Under the carrier that drives a pipette's plunger, a spring must be shut into its pocket, and the same piece has to press an ejector rod at the end of the stroke. On the plunger's axis the pocket is 13.5 mm wide, the spring 11.4 mm outside and 9 mm inside, pushing down with 25 N, and the 8 mm plunger passes through and must float. The carrier's underside spans x -8 to 9 and y ±14, with M2.5 threads at (4.5, -10.5) and (-3.5, 10.5); the 3 mm rod stands at (0, -11) and pushes back with up to 60 N. At the lowest point screw heads on the x axis, from 7.7 mm out, stand 2.35 mm below the carrier. It is one piece per robot, 200 a year.

Only 2.35 mm is free at the lowest point, so this is a flat plate of 2 mm. I cut it by laser from 304 stainless, which takes the rod's repeated contact in the carrier's stead, and tumble it to remove burrs.

The bore is 8.6 mm. That gives the plunger 0.3 mm all round to float, and still leaves the spring's 9 mm inside edge resting on metal.

The outline is the carrier's own, 17 x 28 mm. The rod meets the plate outside the pocket, where the carrier backs it, so its 60 N do not bend the plate. The spring does: at most 12.5 N x 10.5 mm on the 8.4 mm of width beside the bore, or under 25 MPa.

Two 2.9 mm holes lie diagonally, which moves one screw head clear of the rod by 0.7 mm. The plate also screws on half a turn round, so the holes stand opposite each other about the plunger's axis, at (4.5, -10.5) and (-4.5, 10.5). With the second at (-3.5, 10.5), a turned plate would lie flush with the carrier, but its bore would stand 1 mm off the axis, where the plunger has only 0.3 mm to float. As it is, the bore is on the axis either way round, and a turned plate only stands 1 mm past the carrier's side at x -8, where 3.5 mm is free. The plate needs the carrier's thread at (-3.5, 10.5) moved by 1 mm to (-4.5, 10.5), which I ask of the carrier's designer.

The model, in CadQuery:

```python
"""Plunger keeper. Shuts the plunger's spring in the carrier, and presses the ejector's rod."""

import cadquery as cq

CLEAR = {2.5: 2.9, 3: 3.4, 4: 4.5, 5: 5.5, 6: 6.6}
CARRIER_X = (-8, 9)
CARRIER_HALF = 14
KEEPER_T, KEEPER_BORE, KEEPER_SCREWS = 2, 8.6, [(4.5, -10.5), (-4.5, 10.5)]  # opposite about the bore, which is on the axis either way round

result = (
    cq.Workplane("XY")
    .center(sum(CARRIER_X) / 2, 0)
    .rect(CARRIER_X[1] - CARRIER_X[0], 2 * CARRIER_HALF)
    .extrude(KEEPER_T)
    .edges("|Z")
    .fillet(1.5)
    .faces(">Z")
    .workplane(origin=(0, 0, KEEPER_T))
    .hole(KEEPER_BORE)
    .pushPoints(KEEPER_SCREWS)
    .hole(CLEAR[2.5])
)
```
